A servo motor drives a shaft through a short belt. This part holds the motor to the shaft's housing and sets the belt's tension. Positions are from the shaft and the housing's face.

- Housing: M4 threads 33 mm left and 27 mm right, 31.5 mm up and down. A 46 mm square retainer round the shaft stands 3.6 mm proud.
- Motor behind, 86.1 mm left, adjustable 2 mm each way: 30 mm pilot, four screws on a 46 mm circle.
- Motor case, 78 mm square, with screw ways 30 mm out and up from the motor's axis.
- Belt pull 98 N, 17.5 mm in front of the motor's flange.
- Plastic cover to centre and hold: inside 160.1 x 73.6 mm at its rim, from 122.9 mm left. Its left wall leans in 1° and has two holes 22 mm apart, 55 mm out.
- 1,500 a year.

One flat part with one upright face does all of this, so it is laser-cut from 4.76 mm S235, bent once, drilled, tapped and zinc plated. That thickness gives the M4 motor screws nearly seven threads, with no nuts behind the belt.

It slides on four slots, 2 mm each way. A 52 x 48 mm window clears the retainer by 3 mm at each side, so 1 mm remains at full shift. The motor's pilot sits in a 30.3 mm hole, and four clear holes pass the case's screws.

The belt bends the plate with 98 × 15.1 = 1,480 N mm. Across the slots nearest the motor that is 6 MPa.

At 159 x 73 mm, the plate's edges centre the cover's rim with 0.3 mm above and below. A 36 mm wide tab, bent to 91°, lies along the leaning wall and has two M3 threads for the cover's screws.

The part in build123d (millimetres):

```python
"""Motor plate.

The origin is on the housing's face, midway along the cover and 42.85 mm left of the shaft; x points right, y up, z forward to the belt.
DRIVE_X, MOTOR_X and COVER_X count from another zero, 52.5 mm right of the shaft.
"""

from math import cos, pi, radians, tan
from typing import NamedTuple
from build123d import *

DRIVE_X = -52.5
MOTOR_CENTRES = 86.1
MOTOR_X = DRIVE_X - MOTOR_CENTRES
TAKE_UP = 2
DOWEL_SLACK = 0.5  # for slotted dowel holes; this plate has none
HEAD = 78
ROOM_R = 4
PORT_AT = 30
COVER_L = 164.5
DRAFT = 1
SHELL_WALL = 2.2
COVER_X = MOTOR_X - HEAD / 2 + COVER_L / 2
PLATE_L, PLATE_W, PLATE_T, PLATE_R, WINDOW, PILOT_PLAY = 159, 73, 4.76, 2, (52, 48), 0.3
PLATE_GRID, PLATE_GRID_X = (60, 63), -3  # its bolts stand clear of the belt, where a key reaches them
TAB_W, TAB_L, TAB_R, TAB_RELIEF, TAB_RELIEF_IN, COVER_SCREW_PITCH, COVER_SCREW_Z = 36, 52, 5, 5, 3, 22, 55
TAB_X = SHELL_WALL - COVER_L / 2 + (TAB_R + PLATE_T) * (tan(radians(DRAFT)) + 1 / cos(radians(DRAFT)))  # where its bend begins
LEAD_IN = 0.4
PILOT_D = 30
MOTOR_PCD = 46
MOTOR_GRID = MOTOR_PCD * cos(pi / 4)
PITCH = {3: 0.5, 4: 0.7, 5: 0.8, 6: 1}
CLEAR = {3: 3.4, 4: 4.5, 5: 5.5, 6: 6.6}
DOWN = (0, 0, -1)
BACK = (0, 1, 0)
RIGHT = (1, 0, 0)
HANGING = (Align.CENTER, Align.CENTER, Align.MAX)
STANDING = (Align.CENTER, Align.MIN)
BOTH = (-1, 1)


class Holes(NamedTuple):
    name: str
    out: tuple  # the way their mouths face
    mouths: list
    d: float
    depth: float
    kind: str = "drill"  # drill, tap, ream or flat (a counterbore)
    through: bool = False
    slot: tuple = None  # the way in which a hole of reamed width is milled longer

    @property
    def core_d(self):
        return round(self.d - {"tap": PITCH.get(self.d), "ream": 0.2 if self.d < 13 else 0.5}.get(self.kind, 0), 2)

    @property
    def core_depth(self):
        return self.depth + (0 if self.through else {"tap": 3 * PITCH.get(self.d, 0), "ream": 1}.get(self.kind, 0))


def grid(w, h):
    return [(i * w / 2, j * h / 2) for i, j in ((-1, -1), (1, -1), (1, 1), (-1, 1))]


def row(pitch, count, middle=0):
    return [middle + pitch * (k - (count - 1) / 2) for k in range(count)]


PLATE_BOLT_XZ = [(PLATE_GRID_X + x, z) for x, z in grid(*PLATE_GRID)]
COVER_SCREWS = [Pos(-COVER_L / 2, y) * Rot(0, DRAFT, 0) * Pos(0, 0, COVER_SCREW_Z) * Rot(0, -90, 0) for y in row(COVER_SCREW_PITCH, 2)]
MOTOR_PLATE_HOLES = [
    Holes("motor screws", DOWN, [(MOTOR_X - COVER_X + x, y, 0) for x, y in grid(MOTOR_GRID, MOTOR_GRID)], 4, PLATE_T, "tap", True),
    Holes("case and cap screws", DOWN, [(MOTOR_X - COVER_X + x, y, 0) for x, y in grid(2 * PORT_AT, 2 * PORT_AT)], CLEAR[4], PLATE_T, through=True),
    Holes("cover screws", tuple(COVER_SCREWS[0].z_axis.direction), [tuple((place * Pos(0, 0, -SHELL_WALL)).position) for place in COVER_SCREWS], 3, PLATE_T, "tap", True),
]


def facing(at, way):
    """A place whose z points that way."""
    return Location(Plane(origin=at, x_dir=BACK if way[0] else RIGHT, z_dir=way))


def dowel_slot(plane, width):
    with BuildSketch(plane) as slot:
        SlotCenterToCenter(DOWEL_SLACK, width)
    return slot.sketch


def drill(patterns):
    for holes in patterns:
        with Locations(*[facing(at, holes.out) for at in holes.mouths]):
            Cylinder(holes.d / 2, holes.depth, align=HANGING, mode=Mode.SUBTRACT)
            if holes.kind == "ream":
                Cone(holes.d / 2, holes.d / 2 + LEAD_IN, LEAD_IN, align=HANGING, mode=Mode.SUBTRACT)
            if holes.core_depth > holes.depth:
                Cylinder(holes.core_d / 2, holes.core_depth, align=HANGING, mode=Mode.SUBTRACT)
        if holes.slot:
            mouth = Plane(origin=holes.mouths[0], x_dir=holes.slot, z_dir=holes.out)
            extrude(dowel_slot(mouth, holes.d), -holes.depth, mode=Mode.SUBTRACT)
            extrude(dowel_slot(mouth, holes.d + 2 * LEAD_IN), -LEAD_IN, taper=45, mode=Mode.SUBTRACT)


def plate_outline(tab=0):
    """It slides on its four bolts to tension the reduction belt. tab: the length of the tab laid flat, beyond the start of its bend."""
    with BuildSketch() as outline:
        RectangleRounded(PLATE_L, PLATE_W, PLATE_R)
        with Locations((TAB_X, 0)):
            Rectangle(TAB_L, TAB_W + TAB_RELIEF, align=(Align.MAX, Align.CENTER), mode=Mode.SUBTRACT)
        with Locations(*[(TAB_X + TAB_RELIEF_IN - TAB_L / 2, s * (TAB_W + TAB_RELIEF) / 2) for s in BOTH]):
            SlotOverall(TAB_L, TAB_RELIEF, mode=Mode.SUBTRACT)
        if tab:
            with Locations((TAB_X, 0)):
                Rectangle(tab, TAB_W, align=(Align.MAX, Align.CENTER))
        with Locations((MOTOR_X - COVER_X, 0)):
            Circle((PILOT_D + PILOT_PLAY) / 2, mode=Mode.SUBTRACT)
        with Locations((DRIVE_X - COVER_X, 0)):
            RectangleRounded(*WINDOW, ROOM_R, mode=Mode.SUBTRACT)
            with Locations(*PLATE_BOLT_XZ):
                SlotCenterToCenter(2 * TAKE_UP, CLEAR[4], mode=Mode.SUBTRACT)
    return outline.sketch


with BuildPart() as plate:
    extrude(plate_outline(), PLATE_T)
    with BuildSketch(Plane.YZ.offset(TAB_X)):
        Rectangle(TAB_W, PLATE_T, align=STANDING)
    revolve(axis=Axis((TAB_X, 0, PLATE_T + TAB_R), BACK), revolution_arc=90 + DRAFT)
    extrude(plate.faces().filter_by(GeomType.PLANE).sort_by(Axis.Z)[-1], TAB_L)
    drill(MOTOR_PLATE_HOLES)

result = plate.part
```
